The upright of a robot torso stands on a waist block and carries a shoulder beam 514 mm higher, each of them drilled with four 9 mm holes on a 30 mm square, while six ribs and a board tray bolt with M5 screws against faces 30 mm from its axis, 15 mm either side of the middle. Measured from its foot, the ribs sit at 184, 309 and 479 mm and the tray's screws at 361 and 427 mm, though these heights may still move on early units, and two cables of 8.5 and 6 mm must run up inside it. It works indoors under a 120 N sideways push 567 mm above its foot plus 18 N m from two raised arms, and 30 are needed a year.

Heights that may still move rule out drilled and tapped faces. A slotted 6063-T6 profile, 60 x 60 mm, has two T-slots in each face at 15 mm from the middle, so M5 slot nuts clamp ribs and tray at any height. It is bought as stock and sawn to 514 mm.

The load is 120 N x 0.567 m + 18 = 86 N m. On roughly 21,000 mm³ of section modulus that is about 4 MPa, so the profile is far stronger than it needs to be and the end joints matter more. Four screw ports lie on the 30 mm square and are tapped M8, 19 mm deep, at both ends. Tilting about one edge, the far pair of screws takes about 0.9 kN each.

The core is 20 mm square, which passes the two cables side by side: 8.5 + 6 = 14.5 mm.

The model, in FreeCAD:

```python
"""Spine."""

import FreeCAD as App
import Part
from FreeCAD import Vector

Z = Vector(0, 0, 1)
PLATE_Z = 900  # top of the pedestal
PITCH = {2: 0.4, 2.5: 0.45, 3: 0.5, 4: 0.7, 5: 0.8, 6: 1, 8: 1.25, 12: 1.75, 16: 2}
TAP_DRILL = {2: 1.6, 2.5: 2.05, 3: 2.5, 4: 3.3, 5: 4.2, 6: 5, 8: 6.8, 12: 10.2}
FLANGE_T = 6
WAIST_BLOCK_H = 70
SPINE, SPINE_TOP, SLOT_AT, SLOT_MOUTH, SLOT_LIP, SLOT_ROOM, SPINE_CORE = 60, 1490, 15, 8.2, 2.1, (16.5, 9), 20  # profile 30 series, slot 8
SPINE_Z = PLATE_Z + FLANGE_T + WAIST_BLOCK_H


def mirrored(half):
    """A closed outline from its half at +x."""
    return [*half, *((-u, v) for u, v in reversed(half) if u)]


def grid(xs, ys, zs):
    return [Vector(x, y, z) for x in xs for y in ys for z in zs]


def both(size):
    return -size, size


def tapped(size, spots, way, engaged):
    tap = round(engaged + 1.5 * PITCH[size] + 0.1, 1)
    return [Part.makeCylinder(size / 2, tap, spot, way) for spot in spots]


def spine_section(length):
    """Two T-slots in each face, four screw ports and a core for the cables."""
    width, depth = SLOT_ROOM
    face = SPINE / 2
    corners = mirrored([(SLOT_MOUTH / 2, face + 1), (SLOT_MOUTH / 2, face - SLOT_LIP), (width / 2, face - SLOT_LIP), (width / 2, face - 4.6), (width / 2 - 4.4, face - depth)])
    points = [Vector(u, v, 0) for u, v in corners]
    slot = Part.Face(Part.makePolygon(points + points[:1])).extrude(Z * length)

    profile = Part.makeBox(SPINE, SPINE, length, Vector(-face, -face, 0))
    for turn in range(0, 360, 90):
        for x in both(SLOT_AT):
            profile = profile.cut(slot.translated(Vector(x, 0, 0)).rotated(Vector(0, 0, 0), Z, turn))
    profile = profile.cut(Part.makeBox(SPINE_CORE, SPINE_CORE, length, Vector(-SPINE_CORE / 2, -SPINE_CORE / 2, 0)))
    for spot in grid(both(SLOT_AT), both(SLOT_AT), [0]):
        profile = profile.cut(Part.makeCylinder(TAP_DRILL[8] / 2, length, spot, Z))
    return profile


SPINE_HOLES = {name: tapped(8, grid(both(SLOT_AT), both(SLOT_AT), [z]), way, 17) for name, z, way in (("block", 0, Z), ("beam", SPINE_TOP - SPINE_Z, Z * -1))}

result = spine_section(SPINE_TOP - SPINE_Z)
for holes in SPINE_HOLES.values():
    for hole in holes:
        result = result.cut(hole)
result = result.removeSplitter()
Part.show(result)
```
